- The beam that rolls on a hitch's column and carries the head at both ends; 1,500 a year.
- Datum: roll axis at mid-length; x across the truck, z up.
- Column: 88.9 mm square, with a 1.6 mm nylon washer on each side. A 7/8 in pivot bolt runs along the roll axis.
- A rubber pad, 50 mm square, is screwed up against the beam from below, with its top at z 32. The column's cap, at z 28 and x ±43, stops the roll.
- An upright stands at each end, its face at x ±206. Beyond 37 mm either side of centre it curves away with a 14 mm radius.
- Each upright brings 13.35 kN down at x ±225, and in towing and braking also 12.5 kN fore or aft, at z 82.
- Above, the kingpin's foot dips to z 42. Below, a plate 116 mm wide lies at z −35; the beam must clear it when rolled 5.5°.
- Two 5 mm plates will reinforce the pivot holes outside.
- Outdoors, salt.

An inverted channel fits over the column and gives the pad a flat web. I fold it from 8 mm S355 with a 10 mm inside radius. The flanges stand 92.7 mm apart, which leaves 0.6 mm beyond column and washers for the coat.

The moment at the pivot is 13.35 kN × 225 mm = 3.0 kN m. With the 22.6 mm holes taken out, the channel alone has about 13 cm³, so the weight alone gives some 230 MPa. Towing or braking adds 12.5 kN × 225 mm = 2.8 kN m sideways, on about 39 cm³: some 70 MPa more at the flanges' lower edges. That makes some 300 MPa, before any twist or peak at the hole's edge. That is why the reinforcing plates are needed.

The top is at z 40, 2 mm below the kingpin's lowest point. The depth of 68 mm leaves just over 1 mm above the plate below at full roll. Toward the ends, where the moment falls, the depth tapers to 50 mm.

The flanges run 3.6 mm past the web, to meet the uprights' curved corners for welding down their whole height. The web has three tapped 5/16-18 holes; the middle one holds the pad.

The part in FreeCAD (millimetres):

```python
"""Rocker channel. Origin: at mid-length on the web's underside, 32 mm above the roll axis. The flanges run on past the web until they meet the uprights' bends, and are welded there down their whole height."""

from math import sqrt
import FreeCAD as App
import Part
from FreeCAD import Vector

SIDES = (-1, 1)
T = 6  # plate, where no other thickness is named
BEND_R = {4: 5, 5: 6, 6: 8, 8: 10}  # inside radius for each thickness of cold-forming plate, S355MC
UNC_5_16 = (7.94, 1.411)
COLUMN = 88.9
ROLL_Z = 304
ROLL_HOLE = 22.6
NYLON_T = 1.6
ROCKER_T, ROCKER_X, ROCKER_TOP, ROCKER_DEPTH, ROCKER_TAPER = 8, 206, 344, 68, (71, 18)
ROCKER_Y = COLUMN / 2 + NYLON_T + 0.3 + ROCKER_T  # with room for the coat; the washers are picked to fill what is left
UPRIGHT_Y = 51
ROCKER_R = BEND_R[ROCKER_T] + ROCKER_T

half, depth, bend = ROCKER_Y - ROCKER_R, ROCKER_DEPTH - ROCKER_R, T + BEND_R[T]
reach = bend - sqrt(bend ** 2 - (ROCKER_Y - ROCKER_T - UPRIGHT_Y + bend) ** 2)

# web and bends, as one section along x
inside = BEND_R[ROCKER_T]
mid_out, mid_in = ROCKER_R * sqrt(0.5), inside * sqrt(0.5)
outer = [
    Vector(-ROCKER_X, y, z)
    for y, z in (
        (-ROCKER_Y, -inside),
        (-half - mid_out, mid_out - inside),
        (-half, ROCKER_T),
        (half, ROCKER_T),
        (half + mid_out, mid_out - inside),
        (ROCKER_Y, -inside),
    )
]
inner = [
    Vector(-ROCKER_X, y, z)
    for y, z in (
        (ROCKER_Y - ROCKER_T, -inside),
        (half + mid_in, mid_in - inside),
        (half, 0),
        (-half, 0),
        (-half - mid_in, mid_in - inside),
        (ROCKER_T - ROCKER_Y, -inside),
    )
]
edges = []
for points, following in ((outer, inner), (inner, outer)):
    edges += [
        Part.Arc(*points[:3]).toShape(),
        Part.LineSegment(points[2], points[3]).toShape(),
        Part.Arc(*points[3:]).toShape(),
        Part.LineSegment(points[5], following[0]).toShape(),
    ]
channel = Part.Face(Part.Wire(edges)).extrude(Vector(2 * ROCKER_X, 0, 0))
for x in (-140, 0, 140):
    channel = channel.cut(Part.makeCylinder(UNC_5_16[0] / 2, ROCKER_T, Vector(x, 0, 0)))

# flanges, drawn down from the end of the bends
corners = [
    (ROCKER_X, 0),
    (ROCKER_X + reach, -reach),
    (ROCKER_X + reach, ROCKER_TAPER[1] - depth),
    (ROCKER_X - ROCKER_TAPER[0], -depth),
]
corners += [(-x, z) for x, z in reversed(corners)]
flanges = []
for s in SIDES:
    outline = Part.makePolygon([Vector(x, s * ROCKER_Y, z - inside) for x, z in corners + corners[:1]])
    flange = Part.Face(outline).extrude(Vector(0, -s * ROCKER_T, 0))
    hole = Part.makeCylinder(
        ROLL_HOLE / 2,
        ROCKER_T,
        Vector(0, s * ROCKER_Y, ROLL_Z + ROCKER_R - ROCKER_TOP - inside),
        Vector(0, -s, 0),
    )
    flanges.append(flange.cut(hole))
channel = channel.multiFuse(flanges).removeSplitter()

result = channel
Part.show(result)
```
